Datum: the fork, a point on the axis of a steel branch tube. Sizes are outward and upward from it, in one upright plane.
- Task: stiffen a foam twig on an artificial tree.
- Branch tube: 33.7 mm across, leaning 9 degrees outward from upright. It is straight from 42 mm below the fork to 59 mm above.
- Twig's centre line: from the fork to (204, 5), then to its tip at (344, -10). Its radius falls from 18 to 12 to 8 mm.
- Foam is moulded round the part, which must not show. The very tip should stay soft.
- Wind: a 30 m/s gust gives about 5 N, acting 145 mm from the fork.
- Outdoors, sealed in foam. 20 a year.

The foam tip is only 16 mm thick, so the core must be slim: 6 mm round rod in S355, bent cold. The gust makes 5 × 0.145 = 0.73 N·m. With a modulus of 21 mm³ that is 34 MPa, far below yield.

A rod butted against the tube would hang on a tiny weld. Instead, the first 24 mm, four diameters, lie along the tube's outer side and are welded on both flanks. The rod then turns 80 degrees on a 15 mm radius and runs out on the twig's centre line. The lap lies below the fork, within the tube's straight part.

A second bend of about 7.5 degrees follows the droop. The rod stops 30 mm short of the tip, which leaves plain, soft foam there. Both bends lie in one plane, so a simple bender can make it.

CAD program (OpenSCAD, mm):

```openscad
// Left limb twig rod 5.
// The origin is the limb's shoulder, not the fork: the fork lies at (-1201, 0, 1100), outward is -x and up is +z.

$fn = 96;

PLAY = 0.04;
SPINE_LEG = [[-1190, 1030], [-1295, 1705]];  // the limb's last leg, as (along, up)
TWIG = [[-1201, 1100], [-1405, 1105], [-1545, 1090]];  // root, knee and tip
SPINE_D = 33.7;
TWIG_ROD_D = 6;
// in rod diameters: the lap that is welded along its bough, the radius of its bends, the soft tip beyond it
ROD_LAP = 4;
ROD_BEND = 2.5;
ROD_SHORT = 5;
BEND_STEPS = 24;

function unit(v) = v / norm(v);
function heading(v) = atan2(v.y, v.x);
function left_of(angle) = [-sin(angle), cos(angle)];

// The bend at a corner, as [point, heading] stations.
function bend(before, corner, after, radius) =
    let (a = unit(corner - before),
         b = unit(after - corner),
         turn = atan2(a.x * b.y - a.y * b.x, a * b),
         side = sign(turn),
         start = corner - a * radius * tan(abs(turn) / 2),
         centre = start + left_of(heading(a)) * side * radius)
    [for (i = [0 : BEND_STEPS])
        let (angle = heading(a) + turn * i / BEND_STEPS)
        [centre - left_of(angle) * side * radius, angle]];

// The stations along the points, the corners bent to the radius.
function course(points, radius) =
    let (last = len(points) - 1)
    [
        [points[0], heading(points[1] - points[0])],
        for (i = [1 : last - 1]) each bend(points[i - 1], points[i], points[i + 1], radius),
        [points[last], heading(points[last] - points[last - 1])]
    ];

// Rod bent along the points, which lie in the XZ plane.
module bent_bar(points, radius, d) {
    path = course(points, radius);
    n = $fn;
    rings = len(path);
    polyhedron(
        points = [
            for (station = path, k = [0 : n - 1])
                let (p = station[0] + left_of(station[1]) * d / 2 * cos(360 * k / n))
                [p.x, d / 2 * sin(360 * k / n), p.y]
        ],
        faces = [
            [for (k = [n - 1 : -1 : 0]) k],
            for (i = [0 : rings - 2], k = [0 : n - 1])
                let (next = (k + 1) % n)
                [i * n + k, i * n + next, (i + 1) * n + next, (i + 1) * n + k],
            [for (k = [0 : n - 1]) (rings - 1) * n + k]
        ],
        convexity = 4
    );
}

// The rod lies along the spine with its lap, then turns off toward its knee.
along = unit(SPINE_LEG[1] - SPINE_LEG[0]);
out = left_of(heading(along));
way = unit(TWIG[1] - TWIG[0]);
reach = (SPINE_D + TWIG_ROD_D - PLAY) / 2;
crossing = TWIG[0] + way * ((reach - (TWIG[0] - SPINE_LEG[0]) * out) / (way * out));
setback = ROD_BEND * TWIG_ROD_D * tan(acos(along * way) / 2);
lap_start = crossing - along * (setback + ROD_LAP * TWIG_ROD_D);
soft_tip = TWIG[2] - unit(TWIG[2] - TWIG[1]) * ROD_SHORT * TWIG_ROD_D;

bent_bar([lap_start, crossing, TWIG[1], soft_tip], ROD_BEND * TWIG_ROD_D, TWIG_ROD_D);
```
